- Ties a front guide rail to a rear rail inside a column, and holds the covers.
- Datum: x from the column centre, y from the base front, z = 0 at the rib's top.
- Guide rail: outer face x = 77.5, y = 130 to 180. Rear rail: front face y = 451.3, x = 82 to 107. A cross tie ends at x = 80, y = 295 to 340.
- Cover faces: x = 96, M6 screw at y = 72, z = −41; x = 108.5, M6 screws at y = 364 and 394, z = −26 and −56.
- On top, at x = 99: door catch, M3 at y = 116 and 164; switch, M3 at y = 177.5 and 212.5. Cable bush, 14 mm, at (93, 235).
- Moving parts reach x = 67.5 at y = 74 to 130 and 180 to 236, x = 75.5 at y = 93 to 111 and 199 to 217, x = 74 beyond y = 395, and x = 90.6 beyond y = 446.
- Door inside: x = 108.5; its edges are folded in to x = 100 at y = 56.5 to 58 and 338 to 339.5.
- Rail load: 420 N per roller, front to rear.
- 120 a year.

The load runs front to rear, so a flat plate lying in that direction carries it from rail to rail. I cut it from 6.35 mm mild steel, thick enough to tap for the cover screws and to weld to both rails.

Two tabs are folded down 68 mm on a 9 mm inside radius. They meet the two cover faces and hold the M6 threads, so no brackets need positioning. This plate and radius take a press-brake die about 50 mm wide, which needs a leg of some 35 mm, and the finished plate leaves only 26 mm at the front tab and 28.5 mm at the rear one. So I keep the blank's inner edge out at x = 55 from y = 58 to 409, which gives legs of 41 and 53.5 mm. The spare width can't stay, because the moving parts reach x = 67.5 beside the front tab. Once both tabs are folded, it is milled off to the finished edge, a cut some 350 mm long on each rib.

The inner edge follows the moving parts. It meets the guide rail at x = 77.5, 2 mm outside the carriage's bolt heads. Towards the rear rail it steps out to x = 93, 2.4 mm clear of the roller flanges. The outer edge stays at x = 106 beside the door, 2.5 mm inside its sheet. Catch, switch and cable holes are cut in the same plate.

CAD program (CadQuery, mm):

```python
"""Right rib."""

import cadquery as cq

SKIN_T = 1.52
PLATE_T = 6.35
COLUMN_W = 220
JAMB_Y = 54
REBATE_X = 96
REBATE_END = 85
RIB_TAB_H = 68
RIB_FOLD = 16
RIB_R = 9
GROUP_YS, GROUP_DROPS = (364, 394), (26, 56)  # the groups of four screws, below a rib's upper face
SKIN_SCREW_YS, SKIN_SCREW_DROP = (72, 325), 41
WALL_X = COLUMN_W / 2 - SKIN_T
GUIDE = (38.1, 50.8)
GUIDE_X = 58.5
WEIGHT_RAIL = 25.4
WEIGHT_RAIL_Y = 464
CABLE_WAY = (82, 235)
CABLE_WAY_D = 14
RIB_CABLE_X = 93
RIB_INNER_X = 80
CATCH_Y, CATCH_SPAN, DOOR_SWITCH_Y, DOOR_SWITCH_SPAN, CATCH_SCREW_X = 140, 48, 195, 35, 99


def folded(x, start, end):
    """A tab folded down from the plate, its outer face at x, between two values of y."""
    outer_r = RIB_R + PLATE_T
    return (
        cq.Workplane("XZ", origin=(0, start, 0))
        .moveTo(x, -RIB_TAB_H)
        .lineTo(x, -outer_r)
        .tangentArcPoint((-outer_r, outer_r))
        .lineTo(x - RIB_FOLD, 0)
        .lineTo(x - RIB_FOLD, -PLATE_T)
        .lineTo(x - outer_r, -PLATE_T)
        .tangentArcPoint((RIB_R, -RIB_R))
        .lineTo(x - PLATE_T, -RIB_TAB_H)
        .close()
        .extrude(start - end)
    )


def rib(front_x, tab_start):
    """It ties a guide rail to a weight rail; the covers are screwed to its two tabs."""
    inner, butt, tab_end = GUIDE_X + GUIDE[0] / 2, WEIGHT_RAIL_Y - WEIGHT_RAIL / 2, GROUP_YS[1] + 15
    root, nose, neck = WALL_X - RIB_FOLD, front_x - RIB_FOLD, (JAMB_Y + 4, REBATE_END)
    # For folding, the blank's inner edge stays out at x = 55 from neck[0] to tab_end; it is milled to this outline afterwards
    corners = [(70, neck[0]), (nose, neck[0]), (nose, neck[1]), (106, 110), (106, 280), (root, 300), (root, tab_end), (WALL_X - 2, 430), (WALL_X - 2, butt),
               (93, butt), (93, 435), (RIB_INNER_X, tab_end), (RIB_INNER_X, 200), (inner, 190), (inner, 92), (70, neck[1])]
    screws = [(SKIN_SCREW_YS[0], -SKIN_SCREW_DROP)] + [(y, -drop) for y in GROUP_YS for drop in GROUP_DROPS]
    return (
        cq.Workplane("XY")
        .polyline(corners)
        .close()
        .extrude(-PLATE_T)
        .union(folded(front_x, *neck))
        .union(folded(WALL_X, tab_start, tab_end))
        .copyWorkplane(cq.Workplane("YZ", origin=(WALL_X, 0, 0)))
        .pushPoints(screws)
        .hole(6)
    )


result = (
    rib(REBATE_X, GROUP_YS[0] - 15)
    .copyWorkplane(cq.Workplane("XY"))
    .pushPoints([(RIB_CABLE_X, CABLE_WAY[1])])
    .hole(CABLE_WAY_D)
    .copyWorkplane(cq.Workplane("XY"))
    .pushPoints([(CATCH_SCREW_X, y + s * span / 2) for y, span in ((CATCH_Y, CATCH_SPAN), (DOOR_SWITCH_Y, DOOR_SWITCH_SPAN)) for s in (-1, 1)])
    .hole(3)
)
```
